This arm carries one driven wheel of a rescue robot and lets it rise and fall 4 degrees each way. We need four a year.

Datum: the middle of the pivot axis, x forward, z up.
- Pivot: a steel tube, 30 mm outside and 93 mm long, fixed in the arm. Chassis walls stand at y ±48.5.
- Gearmotor: its flat base sits at z 26, with four M8 threads at x -270 and -200, y ±20. The motor runs forward above the arm, its underside at z 80.
- Wheel centre: x -235, z 74, and 89.5 mm outboard.
- Travel stop: a slot in the inboard wall, at x -180, z 0, takes the 13 mm head of an M8 screw that the arm carries.

The wheel bears 360 N standing; allow three times that for bumps, and 60 N m of drive torque. The suspension spring acts on the gearmotor, not on the arm. Wet floors.

The arm has to join a flat motor base to a pivot 200 mm ahead of the nearest screws, in a gap of 97 mm. A channel does it in one piece: 4 mm steel, laser-cut and bent, open below. Its web is the motor's seat and its two flanges become the pivot's ears.

At 87 mm wide it leaves 5 mm to each wall. The flanges are 48 mm deep overall. Even if 1,080 N bent the arm over the full 200 mm, with the 60 N m on top, the section at the front screws would see about 61 MPa. The same 1,080 N, 89.5 mm outboard, also twists the open channel with 97 N m: about 107 MPa of shear, if nothing at its ends stiffens it. Together, by von Mises, that makes about 195 MPa against the 235 at which S235 yields, so it holds, with a sixth to spare.

Round ears of 44 mm surround the 30.2 mm holes. The pivot tube passes through both and is welded in, so the two ears together resist the twist from the outboard wheel. The 8.4 mm stop hole lies at mid-height of the flanges, where bending is low. The motor's holes are 9 mm, which takes up bending error. The web ends 30 mm short of the pivot.

The model, in FreeCAD:

```python
"""Drive arm. A channel under the gearbox, about its pivot."""

import FreeCAD as App
import Part
from FreeCAD import Vector

SHEET, SHEET_R = 4, 5  # steel sheet and its inside bend radius
CLEAR = {3: 3.4, 4: 4.5, 5: 5.5, 6: 6.6, 8: 9, 10: 11}  # ISO 273 clearance holes
PIVOT_Z = 96
BED_AXLE_X = 235
DRIVE_ARM_W, DRIVE_ARM_Z, DRIVE_STOP_X = 87, 122, 55
PIVOT_TUBE_D = 30
GEARBOX_BOLTS = [(x, y) for x in (-35, 35) for y in (-20, 20)]
Y = Vector(0, 1, 0)


def rounded_block(width, bottom, top, radius):
    """A block as long as the arm, with its two long top edges rounded."""
    length = BED_AXLE_X + 50
    block = Part.makeBox(length, width, top - bottom, Vector(-length, -width / 2, bottom))
    edges = [e for e in block.Edges if e.CenterOfMass.z > top - 0.1 and abs(e.CenterOfMass.y) > 1]
    return block.makeFillet(radius, edges)


top, low = DRIVE_ARM_Z - PIVOT_Z, -22
arm = rounded_block(DRIVE_ARM_W, low, top, SHEET_R + SHEET)
arm = arm.cut(rounded_block(DRIVE_ARM_W - 2 * SHEET, low, top - SHEET, SHEET_R))

side_view = [
    (-BED_AXLE_X - 50, -8),
    (-BED_AXLE_X + 10, low),
    (0, low),
    (0, top - SHEET - SHEET_R),
    (-30, top - SHEET - SHEET_R),
    (-30, top),
    (-BED_AXLE_X - 50, top),
]
points = [Vector(x, -DRIVE_ARM_W, z) for x, z in side_view]
profile = Part.Face(Part.makePolygon(points + points[:1]))
arm = arm.common(profile.extrude(Y * (2 * DRIVE_ARM_W)))

# ears round the pivot
ears = [Part.makeCylinder(-low, SHEET, Vector(0, y, 0), Vector(0, -1, 0))
        for y in (DRIVE_ARM_W / 2, SHEET - DRIVE_ARM_W / 2)]
arm = arm.multiFuse(ears).removeSplitter()

holes = [
    Part.makeCylinder((PIVOT_TUBE_D + 0.2) / 2, 2 * DRIVE_ARM_W, Vector(0, -DRIVE_ARM_W, 0), Y),
    Part.makeCylinder(8.4 / 2, 2 * DRIVE_ARM_W, Vector(DRIVE_STOP_X - BED_AXLE_X, -DRIVE_ARM_W, 0), Y),
]
for x, y in GEARBOX_BOLTS:
    holes.append(Part.makeCylinder(CLEAR[8] / 2, 3 * SHEET, Vector(x - BED_AXLE_X, y, top - 2 * SHEET)))
for hole in holes:
    arm = arm.cut(hole)

result = arm
Part.show(result)
```
